- Joins a gauge pipe to the roof of a sealed SF6 tank. The joint must stay gas-tight for 30 years at up to 0.5 bar.
- Datum: centre of a 10.1 mm hole in the roof, on the outer face. The roof is 3 mm stainless steel.
- The stainless pipe is 10 mm outside and 6 mm inside, and passes through to the roof's inner face. Its bend starts 43 mm above the roof; it then runs forward and ends 72 mm in front of the hole and 68 mm up.
- A 260 g gauge hangs on that end. Its weight, the tightening of its fitting and any knock all bend the pipe's foot.
- The roof is flat for only 18 mm in front of the hole; there the tank's bent edge begins.
- 1,200 pieces a year.

The weak point is where a 10 mm pipe meets a 3 mm sheet. Welded straight in, the pipe would put its whole bending moment into a ring of 10 mm, right in the gas-tight wall.

The boss gives it a foot 34 mm across and 3 mm thick. For the same moment, the load per millimetre of weld falls by (34 / 10)² ≈ 12 times, and the weld runs on the wall's surface. A foot of 34 mm reaches 17 mm forward, just inside the 18 mm of flat roof.

Above the foot a 16 mm neck rises to 12 mm. The pipe is held over that height and welded at the top, away from the sheet. The 10.1 mm bore lines up with the roof's hole and leaves 0.1 mm for the pipe to slide.

It is plain turned work from 304 bar, which welds to both roof and pipe. At 1,200 a year no tooling is called for.

The model, in CadQuery:

```python
"""Gauge boss."""

import cadquery as cq

WELD_FOOT = (32, 1.5)

result = (
    cq.Workplane("XY")
    .circle((WELD_FOOT[0] + 2) / 2)
    .extrude(3)
    .faces(">Z")
    .workplane()
    .circle(16 / 2)
    .extrude(12 - 3)
    .faces(">Z")
    .workplane()
    .hole(10.1)
)
```
